This upright wall closes the outer side of a lift bay in a parking vehicle and carries the nose structure; 120 are needed a year. Heights are from the top of the lift floor on which it is welded, and sideways places from the centre line. The floor reaches to ±495 mm, and on each side a bar meets the wall's inner face from ±600 to ±610 mm, 100 to 150 mm high. Two lift webs meet it at ±84 mm, up to 140 mm high; the nose frame lies on it at 260 mm, from ±570 mm outward, and a raised cover needs support at 283 mm. An 80 mm square motor, its axis 53.5 mm up and its plugs reaching 62 mm above that, passes through. A pallet sensor 60 mm wide rises through the wall's plane from 183 mm upward. Two M12 switches look into the bay, at −120 mm and 158 mm high and at +120 mm and 246 mm high, each adjustable by ±6 mm. A scanner hangs on two M6 screws at ±100 mm, 62 mm high. Guide posts at ±200 mm and jacks at ±400 mm must be reachable from the nose.

The wall has to join floor, webs, side bars and nose frame, yet let a motor, a sensor and a fitter's hand through. One flat plate does that. I cut it by laser from 6 mm S355, which welds to the frame and is thick enough for M6 threads.

The motor's opening is 120 mm wide and 147 mm high, so the motor goes in with its plugs on. A 70 mm notch from the top edge leaves the sensor 5 mm each side and 3 mm below its lowest place. Four 150 × 90 mm windows give reach to posts and jacks; their 30 mm corners avoid sharp notches.

Each switch gets a slot 14 mm wide and 36 mm tall, with a thread 21 mm to either side for its slider. The upper slot runs out through the top edge. Four tabs, 40 mm wide, rise to 283 mm and hold up the raised cover, while the edge outside them stays at 260 mm for the nose frame.

The part in build123d (millimetres):

```python
"""Outer bulkhead, drawn lying flat: x is sideways from the centre line, y is the height above the lift floor, and z points to the nose."""

from build123d import *

LEDGE_Z = 325
STEP = 15
SHEET = 2
TOP = LEDGE_Z - 2 * SHEET
ROOF_Z = LEDGE_Z + STEP - SHEET
NOTCH_W = 70
SCREW_Y = 590
RAIL = (40, 60, 5)
RAIL_OUT = SCREW_Y + RAIL[0] / 2
PLATEAU_RESTS = (70, 250)
BULKHEAD_T = 6
NOSE_T = 6
FLOOR_Z = 55
FLOOR_Y = 495
WEB_TOP = 195
STIRRUP_Z = 117
STIRRUP_PITCH = 200
SERVO = 80
STROKE = 90
OVERRUN = 8
APRON_Z = 217
JACK_Y = 400
POST_Y = 200
LIMIT_Y = 120
FLAG_H = 10
LIMITS = [(-LIMIT_Y, APRON_Z - OVERRUN / 2), (LIMIT_Y, APRON_Z - FLAG_H + STROKE + OVERRUN / 2)]
SLIDER_PITCH = 42
SLIDER_TRAVEL = 6
FEELER_Z = 252
DOWN = (Align.CENTER, Align.CENTER, Align.MAX)
CUT = Mode.SUBTRACT


def pair_of(pitch, z=0):
    return [Pos(i * pitch / 2, 0, z) for i in (-1, 1)]


def outline(points, radius=0):
    """A polygon, its corners rounded."""
    turning = sum(a[0] * b[1] - a[1] * b[0] for a, b in zip(points, [*points[1:], points[0]]))
    with BuildSketch() as sketch:
        Polygon(*(points if turning > 0 else points[::-1]), align=None)
        if radius:
            fillet(sketch.vertices(), radius)
    return sketch.sketch


def slab(length, width, radius=0):
    with BuildSketch() as sketch:
        RectangleRounded(length, width, radius) if radius else Rectangle(length, width)
    return sketch.sketch


def drill(places, d, depth):
    with Locations(*places):
        Cylinder(d / 2, depth, align=DOWN, mode=CUT)


def window(places, length, width, radius, depth):
    for place in places:
        extrude(place * slab(length, width, radius), -depth, mode=CUT)


def block(places, length, width, height, radius=0):
    for place in places:
        extrude(place * slab(length, width, radius), height)


def bulkhead(top, windows):
    half = [(FLOOR_Y, 0), (RAIL_OUT, 95), (RAIL_OUT, top - FLOOR_Z)]
    extrude(outline([*half, *((-y, z) for y, z in half[::-1])]), BULKHEAD_T)
    window([Pos(s * y, 85, BULKHEAD_T) for y in windows for s in (-1, 1)], 150, 90, 30, BULKHEAD_T)


with BuildPart() as part:
    bulkhead(TOP - NOSE_T, (POST_Y, JACK_Y))
    block([Pos(s * y, ROOF_Z - 15 - FLOOR_Z) for y in PLATEAU_RESTS for s in (-1, 1)], 40, 30, BULKHEAD_T, 3)
    window([Pos(0, 0, BULKHEAD_T)], SERVO + 40, 2 * (WEB_TOP + 7 - FLOOR_Z), 15, BULKHEAD_T)
    window([Pos(0, TOP - FLOOR_Z, BULKHEAD_T)], NOTCH_W, 2 * (TOP - FEELER_Z + NOSE_T + OVERRUN + 3), 4, BULKHEAD_T)
    switches = [Pos(y, z - FLOOR_Z, BULKHEAD_T) for y, z in LIMITS]
    window(switches, 14, 24 + 2 * SLIDER_TRAVEL, 3, BULKHEAD_T)
    drill([s * p for s in switches for p in pair_of(SLIDER_PITCH)], 6, BULKHEAD_T)
    drill([Pos(0, STIRRUP_Z - FLOOR_Z) * p for p in pair_of(STIRRUP_PITCH, BULKHEAD_T)], 6, BULKHEAD_T)

result = part.part
```
